One round range sensor looks sideways out of a pool robot, and this part holds it and forms the dark window frame seen from outside. The sensor is a sealed unit, 18 mm across, whose face lies 17 mm in front of the datum, the floor of a cup in the robot's flank. The cup is a slot shape, 44.3 × 27.3 mm at its floor with end corners of 13.15 mm radius, opens outward at 1 degree, has a 1 mm radius round its floor and is 15 mm deep. A groove 4 mm wide, down the middle of each end, leaves 0.65 mm beside this part for the vestige of its gate. Screws of 2.9 mm come through the floor at x ±17.5, and the sensor's lead through its centre. Expect knocks, sun and water to 3 m.

Because the sensor is sealed already, the pod needn't be watertight. It can be a simple cup, open at the back and flooded, so depth puts no load on its walls. Polycarbonate takes the knocks, and injection moulding gives the shape in a two-plate mould. The gate sits at the middle of one end, low on the outside, where the cup's groove takes its vestige.

The outside is 44 × 27 mm at the back and narrows at 1 degree toward the front, while the cup widens. The gap round it so grows from 0.15 mm at the floor to 0.7 mm at the cup's mouth. At 17 mm high it stands 2 mm proud of the cup and flush with the sensor's face. Walls are 2 mm. A 0.9 mm chamfer round the back leads it in and clears the cup's rounded corner.

The sensor is glued into an 18.1 mm hole in the front. Two bosses run from the back to the front wall and take the screws from behind, so none shows.

The part in FreeCAD (millimetres):

```python
"""Single pod."""

import math
import FreeCAD as App
import Part
from FreeCAD import Vector

DRAFT = 0.6
SMALL = 2.9
PILOT = 0.8
SINGLE_L = 44
POD_W = 27
POD_H = 17
POD_WALL = 2
POD_LEAD = 0.9  # the chamfer that leads a pod into its cup, and clears the cup's corner
EYE_D = 18
SINGLE_SCREWS = [(17.5, 0), (-17.5, 0)]


def tan(degrees):
    return math.tan(math.radians(degrees))


def cone(d, z0, z1, draft=DRAFT):
    """A round body, d across at z0, that narrows toward z1."""
    length = z1 - z0
    return Part.makeCone(d / 2, d / 2 - length * tan(draft), length, Vector(0, 0, z0))


def outline(w, h, r, z=0):
    x, y = w / 2 - r, h / 2 - r
    centres = [(x, y), (-x, y), (-x, -y), (x, -y)]
    arcs = [
        Part.makeCircle(r, Vector(cx, cy, z), Vector(0, 0, 1), 90 * k, 90 * (k + 1))
        for k, (cx, cy) in enumerate(centres)
    ]
    edges = []
    for k, arc in enumerate(arcs):
        following = arcs[(k + 1) % 4]
        edges += [arc, Part.makeLine(arc.Vertexes[-1].Point, following.Vertexes[0].Point)]
    return Part.Wire(edges)


def grown(size, by):
    w, h, r = size
    return w + 2 * by, h + 2 * by, r + by


def block(size, z0, z1, draft=DRAFT):
    """A body of (width, length, corner radius) at z0 that narrows toward z1."""
    top = grown(size, -abs(z1 - z0) * tan(draft))
    return Part.makeLoft([outline(*size, z0), outline(*top, z1)], True, True)


def tube(d, bore, tip, root):
    """A boss or sleeve, d across at its tip; both its faces are drafted."""
    return cone(d, tip, root, -DRAFT).cut(cone(bore + 0.1, tip, root))


def edges_at(shape, z):
    """The edges that lie level at height z."""
    return [e for e in shape.Edges if abs(e.CenterOfMass.z - z) < 0.01]


def stadium(length, by=0):
    return grown((length, POD_W, POD_W / 2 - 0.5), by)


length = SINGLE_L
eyes = [(0, 0)]
screws = SINGLE_SCREWS

room = block(stadium(length, -POD_WALL), 0, POD_H - POD_WALL, 1)
room = room.makeFillet(POD_WALL / 2, edges_at(room, POD_H - POD_WALL))
for x, y in screws:
    room = room.cut(tube(5.6, PILOT * SMALL, 0, POD_H).translated(Vector(x, y, 0)))

cup = block(stadium(length), 0, POD_H, draft=1)
cup = cup.makeFillet(1.5, edges_at(cup, POD_H))
cup = cup.makeChamfer(POD_LEAD, edges_at(cup, 0))
cup = cup.cut(room)
for x, y in eyes:
    cup = cup.cut(Part.makeCylinder((EYE_D + 0.1) / 2, POD_WALL, Vector(x, y, POD_H - POD_WALL)))

result = cup.removeSplitter()
Part.show(result)
```
